This part joins a hollow servo motor to a strain wave gear in a robot joint. Datum: the gear ring's outer face, z toward the motor, mm.
- Gear ring: Ø134.98, 17 thick, sixteen Ø6.6 holes on Ø120. Behind it a housing has M6 threads in line and covers the ring's far 4 mm.
- The gear's flexing cup, Ø103, ends at z −1.
- Motor face at z 14: flange Ø105, pilot Ø69.98 × 3, four M6 threads 14 deep on Ø85. Its Ø62 rotor reaches in to the cup.
- Motor and gear must share one axis within 0.05.
- The whole drive is pushed through a Ø140 bore.
- Torque: 395 N m between ring and housing, 11 N m from the motor.
- Grease must stay in.
- Two per robot, 1600 a year.

Every interface is round and on one axis, so the part is turned from 6061 tube and drilled from both faces.

Its outside is Ø139.5, to pass the 140 bore. A skirt 4 mm deep and Ø135 inside fits over the gear ring, and a Ø70 bore takes the motor's pilot. Each has 0.02 mm of play as drawn. Ring and pilot are made to h6, so both bores must be turned to H6, in one clamping from the gear side: play then puts motor and gear at most 0.044 mm out of line, within the 0.05. Bores to H7 could let them be 0.057 out.

Sixteen 6.6 mm holes let long M6 screws clamp adapter and ring to the housing together. The motor's four screws go in from the gear side. Their heads sink into 6.5 mm counterbores with 4.5 mm of metal beneath, clear of the gear. A Ø106 recess 3 mm deep gives the flexing cup room.

Two O-ring grooves hold the grease: one in the face on the gear ring, inside the screw circle, and one in the face under the motor's flange.

The model, in build123d:

```python
"""Motor adapter. z runs toward the motor, and the gear ring's outer face lies at z = 106."""

import math
from collections import namedtuple
from build123d import *

Metric = namedtuple("Metric", "pitch core clear counterbore head key")
M = {3: Metric(0.5, 2.5, 3.4, 6.5, 5.5, 2.5), 4: Metric(0.7, 3.3, 4.5, 8, 7, 3), 5: Metric(0.8, 4.2, 5.5, 10, 8.5, 4), 6: Metric(1, 5, 6.6, 11, 10, 5),
     8: Metric(1.25, 6.8, 9, 14, 13, 6), 10: Metric(1.5, 8.5, 10.5, 18, 16, 8), 12: Metric(1.75, 10.2, 13.5, 20, 18, 10)}
LEAD_IN = 0.5
UP, DOWN = (Align.CENTER, Align.CENTER, Align.MIN), (Align.CENTER, Align.CENTER, Align.MAX)


def polar(r, angle):
    return r * math.cos(math.radians(angle)), r * math.sin(math.radians(angle))


def bolt_circle(d, count, first=0):
    return [polar(d / 2, first + 360 * k / count) for k in range(count)]


Turned = namedtuple("Turned", "outside inside rounds", defaults=[{}])
Ring = namedtuple("Ring", "bore outside low high")
ORing = namedtuple("ORing", "bore cord width depth")  # and its groove
ELBOW_BORE = 140
CUP_D = 102
SPLINE = Ring(103.4, 135, 89, 106)
HOUSING_D, HOUSING_BORE = ELBOW_BORE - 0.5, CUP_D + 4  # the cup flexes out by 0.8 a side in it, which leaves 1.2 for grease
MOTOR_Z, SKIRT_H, MOTOR_HEADS = 120, 4, 6.5
GEAR_O_RING = ORing(HOUSING_BORE + 2, 1, 1.5, 0.75)
MOTOR_O_RING = ORing(95, 1.5, 2, 1.15)
SPLINE_BOLTS = bolt_circle(120, 16, 11.25)  # through adapter and circular spline into the housing
Servo = namedtuple("Servo", "frame pilot circle screw flange stator brake encoder cap sockets")
SHOULDER_SERVO = Servo(105, 70, 85, 6, 16, 84, 0, 22, 76, ((35, 11), (-35, 11)))
ADAPTER_FLOOR = SPLINE.high + 3
ADAPTER = Turned([(HOUSING_D, SPLINE.high - SKIRT_H, MOTOR_Z)],
                 [(SPLINE.outside, SPLINE.high - SKIRT_H, SPLINE.high), (HOUSING_BORE, SPLINE.high, ADAPTER_FLOOR), (SHOULDER_SERVO.pilot, ADAPTER_FLOOR, MOTOR_Z)],
                 {(HOUSING_BORE, SPLINE.high): 0})


def post(d, low, high, at=((0, 0),), mode=Mode.ADD):
    with Locations(*[(x, y, low) for x, y in at]):
        Cylinder(d / 2, high - low, align=UP, mode=mode)


def bore(d, low, high, at=((0, 0),)):
    post(d, low, high, at, Mode.SUBTRACT)


def drilled(face, points, d, depth):
    """Holes into a face, whose z points out of the metal."""
    with Locations(face), Locations(*points):
        Cylinder(d / 2, depth, align=DOWN, mode=Mode.SUBTRACT)


def o_ring_groove(face, ring):
    with BuildSketch(face) as groove:
        Circle(ring.bore / 2 + ring.width)
        Circle(ring.bore / 2, mode=Mode.SUBTRACT)
    extrude(groove.sketch, -ring.depth, mode=Mode.SUBTRACT)


def counterbored(face, points, size, head, depth):
    drilled(face, points, M[size].clear, depth)
    drilled(face, points, M[size].counterbore, head)


def top(z):
    return Plane.XY.offset(z)


def under(z):
    """The face that looks down at z: x stays, y turns round."""
    return Plane((0, 0, z), x_dir=(1, 0, 0), z_dir=(0, 0, -1))


def contour(rows, way, rounds={}):
    """The (radius, z) line of an outside (way 1) or inside (way -1), with a lead-in at each corner that stands out; rounds gives the size of those that differ."""
    line = []
    for k, (d, low, high) in enumerate(rows):
        for z, beside, along in ((low, k - 1, 1), (high, k + 1, -1)):
            step = way * (d - rows[beside][0]) / 2 if 0 <= beside < len(rows) else d
            edge = rounds.get((d, z), LEAD_IN if d and step > 2 * LEAD_IN else 0)
            line += [(d / 2 - way * edge, z), (d / 2, z + along * edge)][::along] if edge else [(d / 2, z)]
    return line


def half_section(piece):
    sharp = dict.fromkeys(piece.rounds, 0)
    with BuildSketch(Plane.XZ) as section:
        Polygon(*contour(piece.outside, 1, sharp), *contour(piece.inside, -1, sharp)[::-1], align=None)
        for (d, z), r in piece.rounds.items():
            if r:
                fillet(section.vertices().sort_by_distance((d / 2, z))[0], r)
    return section.sketch


def turned(piece):
    revolve(half_section(piece), Axis.Z)


def motor_screws(servo):
    return bolt_circle(servo.circle, 4, 45)


with BuildPart() as adapter:
    turned(ADAPTER)
    bore(M[6].clear, SPLINE.high, MOTOR_Z, SPLINE_BOLTS)
    counterbored(under(ADAPTER_FLOOR), motor_screws(SHOULDER_SERVO), 6, MOTOR_HEADS, MOTOR_Z - ADAPTER_FLOOR)
    o_ring_groove(under(SPLINE.high), GEAR_O_RING)
    o_ring_groove(top(MOTOR_Z), MOTOR_O_RING)

result = adapter.part
```
